A wing flap on a drone turns ±20° on a servo at its root and on an 8 mm pin at its other end. Design the end piece inside the flap that holds this pin; 48 are needed a year.

The flap is a thin aluminium shell. Seen along the hinge, its inside is an arc of 42.6 mm radius about the pin, closed by two flat sides that meet 220 mm behind it. The pin is an unhardened steel dowel (ISO 2338) 16 mm long, and it runs in a fixed bush that starts 0.2 mm beyond the end piece. The servo's peak of 35 Nm, with the air's push centred about 73 mm behind the hinge, means 480 N on the flap and about half of that on this pin.

The pin must stay square to the rib although it is held at one end only, so the rib is 6 mm thick and the dowel is pressed into a reamed hole of 7.97 mm. The load acts about 7 mm from the rib's middle, so the bore's edge sees 240 / (8 x 6) + 6 x 240 x 7 / (8 x 6²) = 40 MPa, which 6061-T6 plate takes easily.

The outline follows the shell's inside with 0.1 mm for adhesive. The nose has a radius of 42.5 mm, and the sides run back to 167 mm behind the pin. There the rib stops, still 21 mm high, because a sharp tail would add little bond and be easily bent. A tapered opening behind the pin takes out weight and leaves a rim for bonding. The profile is laser-cut and the hole reamed afterwards, since a laser edge can't hold a press fit.

CAD program (build123d, mm):

```python
"""Rear flap pin rib."""

import math
from collections import namedtuple
from build123d import *

Path = namedtuple("Path", "start heading moves")  # moves: a straight length, or (radius, degrees to the left)
Drilled = namedtuple("Drilled", "at along d depth kind")  # kind: "plain", "ream", "tap", "blind", "blind ream" or "blind tap"
End = namedtuple("End", "x y z hull well leading flap hinge")
FLAP_SKIN = 0.5
BOND = 0.1
TIGHT = 0.03  # a seat for a dowel or a bearing ring is so much tighter than its size; bushes are sold oversize
PITCH = {3: 0.5, 4: 0.7, 5: 0.8, 6: 1, 8: 1.25, 10: 1.5, 12: 1.75, 16: 2}
HALF_WIDTH = 480
TAIL = ((-3776, 1265, 55, 2030, 205, 2340, 2550, 0.55), (-3745, 1235, 90, 2020, 235, 2340, 2585, 0.55),
        (-3650, 1190, 135, 2010, 255, 2335, 2612, 0.55), (-3400, 1105, 215, 2000, 280, 2320, 2635, 0.55),
        (-3000, 995, 320, 2000, 338, 2280, 2655, 0.55), (-2500, 905, 408, 2000, 405, 2210, 2680, 0.54),
        (-2000, 862, 462, 2000, 458, 2140, 2695, 0.52), (-1500, 850, HALF_WIDTH, 2000, HALF_WIDTH, 2080, 2690, 0.5),
        (-900, 850, HALF_WIDTH, 2000, HALF_WIDTH, 2080, 2680, 0.5))
REAR = End(3115, -2725, 1770, TAIL, -1570, ((80, 720), (350, 672), (800, 580), (1360, 445), (1800, 445)), (600, 1560, 1835, -345), -125)
TRAILING, EDGE_R, WING_SLOPE = -345, 5, 0.18
CONTROL_RIB = 6
SERVO_SHAFT = 12
SERVO_FLAT = (4.25, 10, 22)
HINGE_PIN = (8, 16)
DRIVE_RIB_PLAY = 0.035


def sin(degrees):
    return math.sin(math.radians(degrees))


def cos(degrees):
    return math.cos(math.radians(degrees))


def trace(path, offset=0.0):
    """The lines and arcs of a path, moved to its left by offset."""
    at, heading, edges = Vector(path.start), path.heading, []
    for move in path.moves:
        along, left = Vector(cos(heading), sin(heading)), Vector(-sin(heading), cos(heading))
        if isinstance(move, tuple):
            radius, turn = move
            centre = at + left * math.copysign(radius, turn)
            edges.append(Edge.make_three_point_arc(*(centre + (at + left * offset - centre).rotate(Axis.Z, turn * k / 2) for k in range(3))))
            at, heading = centre + (at - centre).rotate(Axis.Z, turn), heading + turn
        else:
            edges.append(Edge.make_line(at + left * offset, at + left * offset + along * move))
            at += along * move
    return edges


def upward(face):
    return face if face.normal_at().Z > 0 else -face


def holes_at(points, z, d, depth, kind="plain", way=-1):
    return [Drilled((x, y, z), (0, 0, way), d, depth, kind) for x, y in points]


def drill(holes):
    """Takes the holes out of the part being built. A blind thread has its tap drill three pitches deeper."""
    for hole in holes:
        mouth = Plane(Vector(hole.at) - Vector(hole.along), z_dir=hole.along)
        add(Solid.make_cylinder(hole.d / 2, hole.depth + 1 + 1.5 * (hole.kind == "blind ream"), mouth), mode=Mode.SUBTRACT)
        if hole.kind == "blind tap":
            add(Solid.make_cylinder(round(hole.d - PITCH[hole.d], 1) / 2, hole.depth + 1 + 3 * PITCH[hole.d], mouth), mode=Mode.SUBTRACT)


def link(*eyes):
    """The outline stretched round circles of (x, y, radius), given counter-clockwise."""
    lines = []
    for (x0, y0, r0), (x1, y1, r1) in zip(eyes, eyes[1:] + eyes[:1]):
        way = Vector(x1 - x0, y1 - y0)
        out = way.normalized().rotate(Axis.Z, -math.degrees(math.acos((r0 - r1) / way.length)))
        lines.append((Vector(x0, y0) + out * r0, Vector(x1, y1) + out * r1))
    arcs = [Edge.make_tangent_arc(a[1], a[1] - a[0], b[0]) for a, b in zip(lines, lines[1:] + lines[:1])]
    return upward(Face(Wire([edge for line, arc in zip(lines, arcs) for edge in (Edge.make_line(*line), arc)])))


def wing_half(y):
    """Half the wing's thickness behind the spar."""
    return EDGE_R * math.hypot(1, WING_SLOPE) + (y - TRAILING - EDGE_R) * WING_SLOPE


def flap_radius(end):
    return round(wing_half(end.hinge) / math.hypot(1, WING_SLOPE), 1)


def control_path(radius, chord):
    """A flap or rudder skin about its hinge, trailing edge toward -x: one sheet, rolled round the nose."""
    lean = math.degrees(math.asin((radius - FLAP_SKIN - BOND) / chord))
    side = chord * cos(lean)
    start = Vector(-radius * sin(lean), radius * cos(lean)) - Vector(cos(lean), sin(lean)) * side
    return Path((start.X, start.Y), lean, (side, (radius, -180 - 2 * lean), side))


def flap_path(end):
    return control_path(flap_radius(end), end.hinge - TRAILING)


def flatted_hole(play):
    """The servo shaft's section, with play all round."""
    with BuildSketch(mode=Mode.PRIVATE) as shaft:
        Circle(SERVO_SHAFT / 2 + play)
        Rectangle(20, 2 * (SERVO_FLAT[0] + play), mode=Mode.INTERSECT)
    return shaft.sketch


PIN_SEAT = holes_at([(0, 0)], CONTROL_RIB, HINGE_PIN[0] - TIGHT, CONTROL_RIB, "ream")
path = flap_path(REAR)
driven = False

upper, nose, lower = trace(path, -FLAP_SKIN - BOND)
radius, tail = nose.radius, upper.length
with BuildPart() as part:
    with BuildSketch():
        add(upward(Face(Wire([Edge.make_line(upper @ 0.25, upper @ 1), nose, Edge.make_line(lower @ 0, lower @ 0.75), Edge.make_line(lower @ 0.75, upper @ 0.25)]))))
        add(link((-0.3 * tail, 0, 0.7 * radius - 8), (-0.55 * tail, 0, 0.45 * radius - 8)), mode=Mode.SUBTRACT)
        if driven:
            add(flatted_hole(DRIVE_RIB_PLAY), mode=Mode.SUBTRACT)
    extrude(amount=CONTROL_RIB)
    drill([] if driven else PIN_SEAT)

result = part.part
```
